Design the fixed nut for a small air-throttling needle in a die-cast aluminium cap. It must also stop the needle from being screwed right out under pressure.

With z = 0 at the cap's top face, the sleeve's hole is 8.00 mm wide and 6.5 mm deep, with a mouth countersunk to 8.9 mm. A 6 mm bore continues below. The needle has an M5x0.5 thread and a 5.8 mm collar under it, and it goes into the sleeve from below before both are fitted. It rises 1.5 mm from shut to open.

Air under the needle pushes up with 34 N at 12 bar and about 99 N in short peaks. The adjusting key may put 0.5 N m on it. Nothing may stand above the top face. The place is open to workshop dirt and moisture, and the sleeve is never removed. 100,000 a year.

The sleeve must hold in a plain hole for good, so I press it in. It is 8.02 mm wide, 0.02 mm tight, and knurled so that it bites into the softer casting against both the key's torque and the air's push.

Its length of 6.5 mm fills the hole and ends flush with the top. The lower end tapers at 15° over 0.8 mm, so it starts straight and does not shave the aluminium.

An M5x0.5 thread runs right through. The needle enters from below, and its 5.8 mm collar cannot follow through a 5 mm thread. The lower end face is therefore the open stop, with no clip or staking.

Stainless 303 turns well on an automatic lathe and resists moisture without plating in the fine thread.

CAD program (build123d, mm):

```python
"""Needle sleeve. The needle's nut, which also keeps it from being screwed right out."""

from math import radians, tan
from build123d import *

SLEEVE_D = 8
SLEEVE_EDGE = 0.15
NEEDLE_D = 5
SLEEVE_L, SLEEVE_GRIP, SLEEVE_LEAD, SLEEVE_LEAD_ANGLE = 6.5, 0.02, 0.8, 15


def slope(degrees):
    return tan(radians(degrees))


def cylinder(d, start, end, mode=Mode.ADD):
    """A round feature on the z axis of the part being built."""
    with Locations((0, 0, (start + end) / 2)):
        Cylinder(d / 2, abs(end - start), mode=mode)


def cone(d_low, d_high, low, high, mode=Mode.ADD):
    with Locations((0, 0, (low + high) / 2)):
        Cone(d_low / 2, d_high / 2, high - low, mode=mode)


def rim(builder, d, z):
    """The round edges of diameter d at height z."""
    return builder.edges().filter_by(GeomType.CIRCLE).filter_by(lambda e: abs(e.radius - d / 2) + abs(e.arc_center.Z - z) < 0.001)


d = SLEEVE_D + SLEEVE_GRIP  # the knurl, which stands about 0.1 higher, is drawn plain
with BuildPart() as sleeve:
    cylinder(d, SLEEVE_LEAD - SLEEVE_L, 0)
    cone(d - 2 * SLEEVE_LEAD * slope(SLEEVE_LEAD_ANGLE), d, -SLEEVE_L, SLEEVE_LEAD - SLEEVE_L)
    chamfer(rim(sleeve, d, 0), SLEEVE_EDGE)
    cylinder(NEEDLE_D, -SLEEVE_L, 0, Mode.SUBTRACT)

result = sleeve.part
```
